At the tail of a cable burial blade, a hinged shoe holds the cable down in its trench. It hangs on two arms of 6.35 mm plate, 160 mm apart between centres. Design the hub that joins the arms and turns on the hinge pin; one a year.

The pin is stainless, 49.5 mm in diameter, and is held in the blade's two sides, which stand 224.6 mm apart. The hub sits between them and should keep the arms central. The cable's push puts about 10 kN on the hinge. Movement is slow: 12 degrees in work, 60 degrees when the shoe is opened by hand. It works in jetted sand.

The two arms must swing as one, so a single hub runs through both and is welded to them. It is 76.2 mm S355 bar, faced to length and drilled in the lathe.

The 50 mm bore gives the 49.5 mm pin half a millimetre of play, which sand and a little weld distortion can use up without jamming. It bears over its whole length: 10,000 N / (49.5 × 223.6) = 0.9 MPa. At that pressure and such slow swings I leave out a separate bush.

At 223.6 mm long it has 1 mm of end play between the blade's sides, so its own ends keep the arms central. The wall is 13 mm, enough to weld 6.35 mm arms to and to wear for a long time. It is painted with the arms.

CAD program (CadQuery, mm):

```python
"""Depressor hub."""

import cadquery as cq

T13 = 12.7
PIN_BORE = 50
BLADE_HALF = 125
BLADE_IN = BLADE_HALF - T13
HUB_D = 76.2
HUB_LONG = 2 * BLADE_IN - 1

result = cq.Workplane("XY").circle(HUB_D / 2).circle(PIN_BORE / 2).extrude(HUB_LONG)
```
